One side wall of a robot boom's welded box, bearing a guide for the slide. y is from the column's axis (tip negative), height from the boom's underside at the column.

- Boom from y −2,488 to 1,266; top at 471; its foot plate reaches y ±610.
- Guide pad along the outside at height 245.
- Two buffers at y −2,227 and 1,032: M8 screws at heights 361 and 429.
- Two limit switches at y −1,700 and 680, height 323: M4 screws 12 above and below, and a 5 mm lead that goes inside.
- Load: slide and arm, 320 kg, out to y −2,029, and 0.9 kN m more from the outstretched arm; boom 550 kg; 6 kN sideways on the guide; 4.8 kN along the boom on a buffer.
- 60 a year.

This wall carries bending like a beam on edge, so depth counts more than thickness. A 10 mm S355 plate, laser-cut in one length of 3,754, does it.

At the foot's edge the overhanging load gives 3.14 kN × 1.42 m, plus 2.5 kN m from the boom itself and 0.9 from the outstretched arm, 7.9 kN m in all. This wall alone, 471 deep, would see 21 MPa. Further out the moment fades, so the underside rises 65 mm between y −700 and −1,760, and the tip is 406 deep. At the end of the taper the stress is under 8 MPa.

Buffers and switches screw into threads in the plate, because nuts inside a closed box could not be reached. A 9 mm hole behind each switch takes its lead straight into the boom.

An eye with a 14 mm hole hangs below the tail.

The threads are masked when the welded boom is painted.

CAD program (OpenSCAD, mm):

```openscad
// Guide side. z is from the floor: the boom's underside at the column, the brief's zero for heights, is at z = 3045. y is from the column's axis; x = 0 is the wall's inner face.

$fn = 96;

FLANGE_T = 25;
HEAD_Z = 2995;
COLUMN_TOP = HEAD_Z + FLANGE_T;
BOOM_T = 10;
BOOM_Y = [-2488, 1266];
BOOM_TOP = 3516;
BOOM_Z = COLUMN_TOP + FLANGE_T;
BOOM_TIP_Z = 3110;
BOOM_TAPER = [-1760, -700];
BOOM_LINE = [[BOOM_Y[0], BOOM_TIP_Z], [BOOM_TAPER[0], BOOM_TIP_Z], [BOOM_TAPER[1], BOOM_Z], [BOOM_Y[1], BOOM_Z]];
TAIL_EYE = [60, 35];
Y_BUFFERS = [-2227, 1032];
Y_BUFFER_Z = 3440;
Y_BUFFER_SCREWS = [[0, -34], [0, 34]];
Y_SWITCHES = [-1700, 680];
Y_SWITCH_Z = 3368;
Y_SWITCH_SCREWS = [[0, -12], [0, 12]];

module frame(u0, u1, v0, v1, radius) {
    offset(r = radius) offset(delta = -radius)
        translate([u0, v0]) square([u1 - u0, v1 - v0]);
}

module holes(d, spots) {
    for (spot = spots) translate(spot) circle(d = d);
}

module boom_side() {
    polygon(concat(BOOM_LINE, [[BOOM_Y[1], BOOM_TOP], [BOOM_Y[0], BOOM_TOP]]));
}

module side() {
    difference() {
        union() {
            boom_side();
            frame(BOOM_Y[1] - TAIL_EYE[0], BOOM_Y[1], BOOM_Z - TAIL_EYE[1], BOOM_Z + 20, 8);
        }
        holes(14, [[BOOM_Y[1] - TAIL_EYE[0] / 2, BOOM_Z - TAIL_EYE[1] / 2 + 2]]);
        for (y = Y_BUFFERS) translate([y, Y_BUFFER_Z]) holes(8, Y_BUFFER_SCREWS);
        for (y = Y_SWITCHES) translate([y, Y_SWITCH_Z]) {
            holes(4, Y_SWITCH_SCREWS);
            circle(d = 9);
        }
    }
}

rotate([90, 0, 90]) linear_extrude(height = BOOM_T) side();
```
